This arm raises the gripper of a pot-moving robot. Zero is its pivot, with the arm upright; it works from 7° to 79° forward.

Pivot: a hub 48 mm across and 52 long, four M5 threads on a 38 mm circle in each end. Spacers of 19 mm pass out both sides, to fixed cheeks 68 mm apart. A chain case, 24 mm wide, fills a radius of 61.5 mm round the pivot.

Wrist, 246 mm up: two dry bushes, 12 mm outside, with 1 mm flanges against a head 50 mm wide.

An 8 mm proximity switch on the chassis faces the arm's right side, 30 mm behind the pivot and 8 above. It must see metal all the way down but none at the top. Two leads, with plugs up to 19 mm, climb the arm and leave sideways below the wrist.

Torque is 40 N m, 75 peak. Outdoors; 60 a year.

Two side walls must meet the hub's ends and the wrist's bushes, both 52 mm apart inside. A channel folded from one 4 mm aluminium sheet gives that in one piece. It is 60 mm wide outside, so 4 mm stay free to each cheek.

The front web starts 56 mm above the pivot, where it passes the chain case by 2 mm, and stops 30 mm short of the wrist. Below the web the two walls, 50 mm deep, work alone: 75 000 / 2690 = 28 N/mm² at peak torque, across the upper screw holes.

Round the pivot each wall has a 21 mm hole for its spacer and four screw holes. Behind and below the pivot it widens from 25 to 38 mm. This lobe covers the switch as the arm goes down and uncovers it only at the top.

Holes of 22 mm, 158 mm up, let the plugs out. The wrist eyes are reamed in line after folding.

The part in CadQuery (millimetres):

```python
"""Arm."""

import cadquery as cq

ARM_L = 246
ARM_HALF, ARM_T, ARM_WEB, ARM_END_R, WRIST_END_R = 30, 4, 34, 25, 20
ARM_HUB_PCD = 38
VANE_R = 38
CLEAR = {3: 3.4, 4: 4.5, 5: 5.5, 6: 6.6, 8: 9}
ARM_WAY = (0, 158)
WIDE_WAY_D = 22

inner, heel, web = ARM_HALF - ARM_T, 2 * ARM_T - ARM_WEB, (56, ARM_L - 30)
tip = ARM_L + WRIST_END_R

# The folded web, with its inside and outside bends
channel = (
    cq.Workplane("XY")
    .workplane(offset=web[0])
    .polyline([
        (-ARM_HALF, heel + 2), (-ARM_HALF, -ARM_WEB), (ARM_HALF, -ARM_WEB), (ARM_HALF, heel + 2),
        (inner, heel + 2), (inner, ARM_T - ARM_WEB), (-inner, ARM_T - ARM_WEB), (-inner, heel + 2),
    ])
    .close()
    .extrude(web[1] - web[0])
    .edges("|Z").edges(">>Y[1]").fillet(ARM_T)
    .edges("|Z").edges("<Y").fillet(2 * ARM_T)
)

# One side plate, drawn in (y, z)
plate = (
    cq.Workplane("YZ")
    .workplane(offset=inner)
    .moveTo(0, -VANE_R)
    .lineTo(2, -VANE_R)
    .tangentArcPoint((VANE_R, -2), relative=False)
    .tangentArcPoint((VANE_R - 2, 0), relative=False)
    .lineTo(ARM_END_R + 2, 0)
    .tangentArcPoint((ARM_END_R, 2), relative=False)
    .lineTo(ARM_END_R, web[1])
    .lineTo(WRIST_END_R - 1, tip)
    .lineTo(1 - WRIST_END_R, tip)
    .lineTo(-ARM_END_R, web[1])
    .lineTo(-ARM_END_R, ARM_END_R - VANE_R)
    .tangentArcPoint((0, -VANE_R), relative=False)
    .close()
    .extrude(ARM_T)
    .edges("|X").edges(">Z").fillet(WRIST_END_R)
)
plate = (
    plate.faces(">X").workplane(origin=(0, 0, 0))
    .pushPoints([(0, 0)]).hole(21)
    .pushPoints([(0, ARM_L)]).hole(12)
    .pushPoints([ARM_WAY]).hole(WIDE_WAY_D)
    .polarArray(ARM_HUB_PCD / 2, 45, 360, 4).hole(CLEAR[5])
)

result = channel.union(plate).union(plate.mirror("YZ"))
```
